Between the lower bowl and the cap of a robot's fog head we want a bright metal band. Datum: the head's axis and the bowl's upper face. The bowl's outer radius there is 104 mm. The cap has a round body of 95.8 mm radius that stands on the bowl, and a brim that begins 17 mm higher with an outer radius of 98.5 mm. Screws inside the head pull cap and bowl together; they must seat on each other, and the band must not hold them apart. It carries no other load. It stands in peroxide fog at 1.4 m height, in plain view, and is wiped daily. We need 300 a year.

The cap and bowl already form a groove for a loose ring, so the band needs no fastening of its own: the brim covers its upper edge by 2.5 mm.

I turn it from 6061 tube and part it off, since a round part of this size needs only a lathe. Anodising protects the bright surface from fog and wiping.

The bore is 96 mm in radius, 0.2 mm clear of the cap's body. The height is 17 mm and must be toleranced downward, or the ring would keep the cap off the bowl.

Outside, it starts flush with the bowl at 104 mm and closes to 99 mm at the brim. The line between is a shallow arc, about 1 mm fuller than a straight cone. The wall goes from 8 mm at the bottom to 3 mm at the top.

CAD program (CadQuery, mm):

```python
"""Head ring."""

import cadquery as cq

HEAD_R = 104
HEAD_RING_H = 17
HEAD_RING_TOP = 99
HEAD_RING_BORE = 96

result = (
    cq.Workplane("XZ")
    .moveTo(HEAD_R, 0)
    .threePointArc((HEAD_R - 1.5, HEAD_RING_H / 2), (HEAD_RING_TOP, HEAD_RING_H))
    .lineTo(HEAD_RING_BORE, HEAD_RING_H)
    .lineTo(HEAD_RING_BORE, 0)
    .close()
    .revolve(360, (0, 0, 0), (0, 1, 0))
)
```
